A robotic mower needs an open holder for its 0.6 kg slide-in battery, which gets wet; positions are x from the centre plane, y behind the drive axle and z above the lawn, in mm. The pack is 76 wide with 8 mm corners, fills y 69 to 138 and stands at z 120; its rail head is 52 wide (y 69 to 73.8) on a 42 wide neck (to y 78), both starting at z 135, and its latch, 16 wide, juts 4.5 forward at z 216 to 224. The holder rests on pads at z 150 with screw holes at (±57, 80) and (±62, 104), stays behind y 61, carries three upright terminals 5.6 x 1.21 at x 0 and ±12, y 72, whose 8 mm wide shoulders sit at z 130 with soldered leads below, and holds a 6 x 3 magnet facing the lid's at (50, 118, 246); 20,000 a year.

The holder must guide the pack, keep water off its terminals and let it drain. I mould it in PC-ABS, which is tough enough for a pack dropped in daily. The bay is 84 x 74 mm at its 3 mm floor, and its walls thin from 3.5 mm at the flange to 1.8 at the top, so both sides have draft. Two L-shaped rails hook behind the pack's rail head with 0.2 mm of play at the foot and about 1 mm more at the top, where draft thins them, and an 18 x 9 mm window takes the latch; it needs a slide in the mould.

The terminals press into a plinth 13 mm above the floor, with ribs between the poles. The plinth is hollow underneath, so that the soldered joints can be potted. Two 7 mm drains lie in the rear corners, which the pack's rounded corners leave mostly open. The flange spreads to 140 mm wide and also keeps off spray from below. A boss beside the wall lifts the magnet to within 0.8 mm of the lid's.

CAD program (CadQuery, mm):

```python
"""Battery well."""

from math import radians, tan

import cadquery as cq

DRAFT = 1
RIB_DRAFT = 0.6
COVE, ROOT, TIGHT = 1.5, 0.8, 0.6  # radii of the inside corners: between walls, at the roots of ribs and bosses, and where there is no room for more
SIDES = (1, -1)
BIG = dict(pilot=3.1, clear=4.3, boss=8, head=8.6)  # for 3.9 thread-forming screws
DOWN = cq.Vector(0, 0, -1)
MAGNET_SEAT = 6.1
BATTERY_CATCH = (50, 118, 246)  # face of the battery lid's magnet
RIM_Z = 150
WELL_SCREWS = [(57, 80), (62, 104)]
BAY_X, BAY_Y, BAY_Z = 42, (68, 142), 120
TERMINALS, TERMINAL_Y, TERMINAL_Z, TERMINAL_T = (-12, 0, 12), 72, 130, 1.21
TERMINAL_W = 5.6
TAIL_W = 8
DRAIN, DRAIN_D = (36.5, 136.5, BAY_Z), 7  # in the rear corners, where the pack leaves the floor free
PLINTH_X, PLINTH_T = 27.5, 3  # the blades stand on it, above the drained floor; their joints are potted in its hollow


def outline(points, blends):
    """The edges round the points. A blend rounds that corner over its length."""
    count = len(points)

    def beside(i, step):
        leg = points[(i + step) % count] - points[i]
        return points[i] + leg.normalized() * min(blends[i], 0.45 * leg.Length)

    edges = []
    for i in range(count):
        if blends[i]:
            edges.append(cq.Edge.makeBezier([beside(i, -1), points[i], beside(i, 1)]))
        edges.append(cq.Edge.makeLine(beside(i, 1), beside((i + 1) % count, -1)))
    return edges


def inset(points, normal, wall):
    """A flat polygon, counterclockwise about its normal, with its sides moved inward."""
    moved = []
    for i, point in enumerate(points):
        a = normal.cross((point - points[i - 1]).normalized())
        b = normal.cross((points[(i + 1) % len(points)] - point).normalized())
        moved.append(point + (a + b) * (wall / (1 + a.dot(b))))
    return moved


def facet(a, b):
    """The face ruled between two edges; a true plane between straight ones."""
    if a.geomType() == "LINE":
        corners = [a.startPoint(), a.endPoint(), b.endPoint(), b.startPoint()]
        return cq.Face.makeFromWires(cq.Wire.makePolygon(corners, close=True))
    return cq.Face.makeRuledSurface(a, b)


def both(half):
    """The whole of a symmetric outline from one half."""
    return list(half) + [(-x, y) for x, y in reversed(half)]


def at_x(x, points):
    return [(x, y, z) for y, z in points]


def at_z(z, points):
    return [(x, y, z) for x, y in points]


def prism(points, way, draft=0, blends=0):
    """A polygon drawn out along a way; with draft it narrows as it goes."""
    points, way = [cq.Vector(*p) for p in points], cq.Vector(*way)
    blends = blends if isinstance(blends, list) else [blends] * len(points)
    far = inset([p + way for p in points], way.normalized(), way.Length * tan(radians(draft)))
    start, end = outline(points, blends), outline(far, blends)
    ends = [cq.Face.makeFromWires(cq.Wire.assembleEdges(edges)) for edges in (start, end)]
    sides = [facet(a, b) for a, b in zip(start, end)]
    return cq.Workplane(obj=cq.Solid.makeSolid(cq.Shell.makeShell(ends + sides)))


def peg(at, way, d, length, draft=0):
    """A round boss or core pin of diameter d at its start; with draft it widens as it goes."""
    if draft:
        return cq.Solid.makeCone(d / 2, d / 2 + length * tan(radians(draft)), length, cq.Vector(*at), way)
    return cq.Solid.makeCylinder(d / 2, length, cq.Vector(*at), way)


def rounded(x, y0, y1, radius):
    """A rectangle with round corners, symmetric about the middle."""
    return cq.Sketch().rect(2 * x, y1 - y0).vertices().fillet(radius)


def left_and_right(places):
    return [(side * x, y) for x, y in places for side in SIDES]


def potting_room(mouth):
    height = TERMINAL_Z - mouth
    spread = 2 * height * tan(radians(RIB_DRAFT))
    return (
        cq.Workplane(origin=(0, TERMINAL_Y, mouth))
        .rect(2 * (PLINTH_X - PLINTH_T) + spread, TAIL_W + 0.3 + spread)
        .extrude(height, taper=RIB_DRAFT)
    )


def latch_window():
    spread = 2 * 8 * tan(radians(DRAFT))
    return (
        cq.Workplane("ZX", origin=(0, BAY_Y[0] - 7, 219.5))
        .rect(9 + spread, 18 + spread)
        .extrude(8, taper=DRAFT)
    )


def at_rail_root(edge):
    """Whether an edge is an inside corner between a rail and the front wall or the floor, or within the rail."""
    x, y, z = edge.Center().toTuple()
    upright = 26 < abs(x) < 30.5 and front - 1 < y < 75 and BAY_Z - 0.1 < z < 180
    level = 20 < abs(x) < 31 and 70 < y < 78 and abs(z - BAY_Z) < 0.01
    return upright or level


(front, rear), top = BAY_Y, 232
middle = (front + rear) / 2
slope = prism(
    at_x(-60, [(front + 14, top + 1), (front + 32, 216), (rear + 10, 212), (rear + 10, top + 1)]),
    (120, 0, 0), 0, [0, 12, 0, 0],
)

outer = rounded(BAY_X + 3.8, front - 3.8, rear + 3.8, 7)
lower = cq.Workplane(origin=(0, middle, RIM_Z)).placeSketch(outer).extrude(BAY_Z - 3 - RIM_Z, taper=DRAFT)
x, y, z = BATTERY_CATCH
post = peg((x, y, z - 0.8), DOWN, 12, z - RIM_Z - 1.8, RIB_DRAFT)
walls = (
    cq.Workplane(origin=(0, middle, RIM_Z))
    .placeSketch(outer)
    .extrude(top - RIM_Z, taper=RIB_DRAFT)
    .union(lower)
    .faces("<Z")
    .edges()
    .fillet(COVE + 3)
    .union(post)
    .edges(cq.selectors.BoxSelector((44, y - 6, 160), (48, y + 6, 200)))
    .fillet(2)
    .cut(slope)
    .union(slope.intersect(post))  # the post stands on above the slope
)

# its flange is an apron against spray from below
flange = prism(at_z(RIM_Z, both([(70, front - 10), (70, rear + 8), (30, rear + 16)])), (0, 0, 3), RIB_DRAFT, 5)
well = (
    walls.union(flange)
    .edges(cq.selectors.BoxSelector((-60, 60, RIM_Z - 1), (60, 150, RIM_Z + 4)))
    .fillet(COVE)
    .intersect(prism(at_z(RIM_Z - 3, both([(70.1, front + 4), (70.1, rear + 20)])), (0, 0, 9), RIB_DRAFT, 5))
    .union(walls)
)

spread = (top - BAY_Z) * tan(radians(RIB_DRAFT))
bay = (
    cq.Workplane(origin=(0, middle, top))
    .placeSketch(rounded(BAY_X + spread, front - spread, rear + spread, 4 + spread))
    .extrude(BAY_Z - top, taper=RIB_DRAFT)
    .faces("<Z")
    .edges()
    .fillet(COVE)
)
rail = prism(
    at_z(BAY_Z - 1, [(26.3, front - 2), (30, front - 2), (30, 77.7), (21.3, 77.7), (21.3, 74), (26.3, 74)]),
    (0, 0, 100), 0.55,
)
well = well.cut(bay).union(rail).union(rail.mirror("YZ")).edges().filter(at_rail_root).fillet(ROOT)

plinth = TERMINAL_Z + PLINTH_T
stand = (
    cq.Workplane(origin=(0, (front - 2 + TERMINAL_Y + 5.9) / 2, BAY_Z - 1))
    .rect(2 * PLINTH_X, TERMINAL_Y + 5.9 - (front - 2))
    .extrude(plinth - (BAY_Z - 1), taper=RIB_DRAFT)
)
# ribs between the poles
ribs = (
    cq.Workplane(origin=(0, TERMINAL_Y, plinth))
    .pushPoints([(side * TERMINALS[2] / 2, 0) for side in SIDES])
    .rect(1.6, 10)
    .extrude(1.5, taper=DRAFT)
)
well = (
    well.union(stand)
    .edges(cq.selectors.BoxSelector((-27, front - 1, plinth - 0.01), (27, TERMINAL_Y + 3, plinth + 0.01)))
    .fillet(TIGHT)
    .union(ribs)
)

t, w = TERMINAL_T / 2 - 0.015, TERMINAL_W / 2 - 0.015
slots = (
    cq.Workplane(origin=(0, TERMINAL_Y, TERMINAL_Z))
    .pushPoints([(tx, 0) for tx in TERMINALS])
    .rect(2 * t, 2 * w)
    .extrude(PLINTH_T)
)
flares = (
    cq.Workplane(origin=(0, TERMINAL_Y, TERMINAL_Z))
    .pushPoints([(tx, 0) for tx in TERMINALS])
    .rect(2 * t + 1, 2 * w + 1)
    .extrude(0.6, taper=45)
)
screws = (
    cq.Workplane(origin=(0, 0, RIM_Z))
    .pushPoints(left_and_right(WELL_SCREWS))
    .circle(BIG["clear"] / 2)
    .extrude(3)
)
drains = (
    cq.Workplane(origin=(0, 0, BAY_Z - 3))
    .pushPoints(left_and_right([DRAIN[:2]]))
    .circle(DRAIN_D / 2)
    .extrude(3)
)
well = (
    well.cut(potting_room(BAY_Z - 3))
    .cut(slots)
    .cut(flares)
    .cut(screws)
    .cut(peg((x, y, z), DOWN, MAGNET_SEAT, 3.8))
    .cut(peg((x, y, z - 6), DOWN, 6.4, z - 6 - RIM_Z + COVE, RIB_DRAFT))
    .cut(drains)
    .cut(latch_window())
)

result = well
```
